Inside a robot's wrist, a drive from the forearm has to turn through 90° into a reducer. This is the gear on the reducer's side. Zero is the point where the two axes cross, counting toward the reducer.

It meets an equal gear: 22 straight teeth, module 2.5, face width 9 mm. A smaller pair of bevel gears turns inside, within 18.5 mm of zero. The housing's bore round our gear is 68 mm.

The reducer's input shaft is hollow. Its face is at 37.5 mm and its 17 mm bore runs to 74 mm, with a keyway 5 wide. An M6 screw can come through from the far end; its head bears at 80 mm. The shaft's own bearings carry our gear.

The mesh is to be set by shims. Peak torque is 17.5 N m, up to 2,460 rpm, reversing, in grease. We need 1,200 a year.

With no bearings of its own, the gear becomes a head with a shank that plugs into the reducer's shaft.

The head is 58.5 mm over the teeth, which leaves nearly 5 mm to the housing. Its flat front lies at 23.4 mm, clear of the small gears inside. A 32 mm shoulder ends at 37 mm, so a 0.5 mm pack of shim leaves fits between it and the shaft's face and sets the mesh.

The shank is 17 mm, ground 0.015 mm over size for a tight fit, and ends at 73 mm, 1 mm short of the bore's floor. An M6 thread in its end lets the screw draw it home. The key is 28 mm long; at 17.5 N m its flank bears about 45 MPa.

It is turned from 16MnCr5. Teeth and key seat are milled, then it is case-hardened. Shank and shoulder are ground, and the teeth are lapped together with their mate's.

At the shoulder, a relief groove 2 mm wide and 0.3 mm deep runs round the shank. In a plain corner the grinding wheel would leave a radius, and even one of 0.3 mm would hold a shim of 17.1 mm bore over 0.1 mm off the shoulder. The groove ends 2 mm short of the key seat, and peak torque shears the 16.4 mm left in it at only 20 MPa.

CAD program (CadQuery, mm):

```python
"""Bend bevel gear."""

import math
import cadquery as cq

LEAD_IN = 0.5
SHRUNK = 0.015  # goes onto the keyed shank; the reducer's hollow shaft is warmed to take it, never the gear; the grip alone carries three times the 17.5 N m peak

BEVEL_BACKLASH = 0.015  # these gears are set by shims
BEVEL_ROOT = 1.45  # in modules

# a straight mitre gear: its apex is the origin, and its body lies toward +z
MODULE, COUNT, FACE = 2.5, 22, 9
CONE = MODULE * COUNT / math.sqrt(2)
TOE = 1 - FACE / CONE

BEND_BEVEL_BACK = 37
SHOULDER = 32
RELIEF_WIDTH, RELIEF_DEPTH = 2, 0.3  # the grinding wheel runs out here, so that the shims lie flat on the shoulder
SHANK, SHANK_END = 17, 73
KEY_WIDTH, KEY_LENGTH, KEY_MIDDLE = 5, 28, 55  # a DIN 6885 key on the +x side
KEY_HEIGHT = 5
KEY_FLOOR = SHANK / 2 - 3
SCREW, SCREW_CORE = 6, 5
THREAD_DEPTH, DRILL_DEPTH = 16, 19


def half_tooth(module, count, radius, backlash, pressure_angle=20):
    """Half the angle that an involute tooth takes up at a radius."""
    at_pitch = math.radians(pressure_angle)
    pressure = math.acos(min(1, module * count / 2 * math.cos(at_pitch) / radius))
    return (math.pi / 2 - backlash) / count + math.tan(at_pitch) - at_pitch - math.tan(pressure) + pressure


def corner(height, scale=1):
    """(radius, z) on the back cone, so many modules above the pitch cone."""
    return ((CONE + height * MODULE) / math.sqrt(2) * scale, (CONE - height * MODULE) / math.sqrt(2) * scale)


def half_gap(height):
    """Square to the gap's middle line, so that the flank is met further out than this height."""
    level, count, half = CONE + height * MODULE, COUNT * math.sqrt(2), 0
    for _ in range(3):
        half = level * math.tan(math.pi / count - half_tooth(MODULE, count, math.hypot(level, half), BEVEL_BACKLASH))
    return half


def flank():
    """(height in modules, half the gap) on the back cone."""
    return [(-BEVEL_ROOT, half_gap(-1) * 0.6), *[(height, half_gap(height)) for height in (-1.15, -0.7, -0.3, 0.1, 0.55, 1.1)]]


def bevel_gap():
    """A gap between the teeth, which runs to the apex."""
    rim = [(*corner(height), way * half) for way in (1, -1) for height, half in flank()[::way]]
    ends = [
        cq.Wire.makePolygon([cq.Vector(x, y, z) * scale for x, z, y in rim], close=True)
        for scale in (TOE - 0.04, 1.04)
    ]
    return cq.Workplane(obj=cq.Solid.makeLoft(ends, True))


# the blank's cone, the shoulder and the shank behind it
blank = [
    corner(-BEVEL_ROOT - 0.2, TOE),
    corner(1, TOE),
    corner(1),
    corner(-BEVEL_ROOT - 0.5),
]
relief = SHANK / 2 - RELIEF_DEPTH
shank = (SHANK + SHRUNK) / 2
profile = [
    (0, blank[0][1]),
    *blank,
    (SHOULDER / 2, blank[-1][1]),
    (SHOULDER / 2, BEND_BEVEL_BACK),
    (relief, BEND_BEVEL_BACK),
    (relief, BEND_BEVEL_BACK + RELIEF_WIDTH),
    (shank, BEND_BEVEL_BACK + RELIEF_WIDTH),
    (shank, SHANK_END - LEAD_IN),
    (shank - LEAD_IN, SHANK_END),
    (0, SHANK_END),
]
gear = cq.Workplane("XZ").polyline(profile).close().revolve(360, (0, 0), (0, 1))

# a tooth points along +x
gap = bevel_gap()
for k in range(COUNT):
    gear = gear.cut(gap.rotate((0, 0, 0), (0, 0, 1), (k + 0.5) * 360 / COUNT))

key_seat = (
    cq.Workplane("YZ", origin=(KEY_FLOOR, 0, KEY_MIDDLE))
    .slot2D(KEY_LENGTH, KEY_WIDTH, 90)
    .extrude(KEY_HEIGHT)
)
gear = gear.cut(key_seat)

result = (
    gear.faces(">Z")
    .workplane(origin=(0, 0, SHANK_END))
    .cboreHole(SCREW_CORE, SCREW, THREAD_DEPTH, DRILL_DEPTH)
)
```
